Heights are from the reservoir's inside floor, and everything lies on one vertical axis.
- Job: carry a filter mesh over the pump's suction hole, and keep the pump from drawing air down a vortex. Users lift it out to rinse it, without tools.
- Suction socket in the floor: 20.0 mm bore, 7.5 mm deep. The part must not come out of it while the cap is closed.
- Mesh: a bought woven tube, 34 mm bore and 40 mm long.
- Filling neck above: 42 mm bore, rim at 128 mm. Mesh and part pass through it together.
- Closed cap: its underside is at 136.7 mm on the axis.
- Flow: 3 l/min of half water, half ethylene glycol, -5 to 50 °C, with shutdown before 70 °C.
- Quantity: 2,000 a year.

This is a spool for the mesh, with a plug below and a stem above. The plug is 20.08 mm across, a light press in the 20 mm socket, and reaches 7 mm down. The stem ends at 134 mm, so its 22 mm wide grip stands 6 mm above the neck's rim for the fingers. The closed cap leaves it less than 2.7 mm of lift, too little for the plug to come out.

The mesh sits on two 34 mm seats, against a 37 mm rim on the roof. That rim still clears the neck by 2.5 mm all round. The roof is closed, so coolant enters only from the side and no vortex can run straight down into the suction hole. About 38 mm of mesh height is open: π × 34 × 38 = 4,060 mm², twenty times the 16 mm bore. Two 3 mm webs join the seats and stand 0.9 mm clear of the mesh.

PP suits glycol, and the part is injection moulded in a tool that parts along the flat stem.

The model, in CadQuery:

```python
"""Strainer. Spool for the mesh, whose roof stops a vortex. The cap keeps it in the pump's spigot, and it lifts out through the neck"""

from math import radians, tan
import cadquery as cq

DRAFT = 1
SOCKET = (20, 7.5)
STRAINER = (34, 40)
STRAINER_STEM = 134


def turned(outline):
    """An outline of (radius, z), revolved."""
    return cq.Workplane("XZ").polyline(outline).close().revolve(360, (0, 0, 0), (0, 1, 0))


def cored(bore, narrow, wide):
    """Outline of a moulded bore, from its narrow end to its wide one."""
    return [(bore / 2, narrow), (bore / 2 + abs(wide - narrow) * tan(radians(DRAFT / 2)), wide)]


STRAINER_BORE = cored(SOCKET[0] - 4, 2.5, 0.5 - SOCKET[1])

r, height, plug = STRAINER[0] / 2, STRAINER[1], SOCKET[0] / 2 + 0.04

base = turned([*STRAINER_BORE, (plug - 0.5, STRAINER_BORE[1][1]), (plug, 2 - SOCKET[1]), (plug, 0), (r, 0.4), (r, 2)])
roof = turned([(0, height - 0.6), (r, height), (r, height + 1), (r + 1.5, height + 1.1), (r + 1.5, height + 2.1), (0, height + 2.7)])

legs = (
    cq.Workplane("YZ")
    .pushPoints([(r - 4.5, height / 2 + 1), (4.5 - r, height / 2 + 1)])
    .rect(7, height - 1)
    .extrude(1.5, both=True)
)
stem = (
    cq.Workplane("YZ")
    .center(0, (STRAINER_STEM + height + 1) / 2)
    .rect(10, STRAINER_STEM - height - 1)
    .extrude(1.5, both=True)
)
grip = (
    cq.Workplane("YZ")
    .center(0, STRAINER_STEM - 8)
    .rect(22, 16)
    .extrude(1.5, both=True)
    .edges("|X")
    .fillet(5)
)

result = base.union(legs).union(roof).union(stem.union(grip))
```
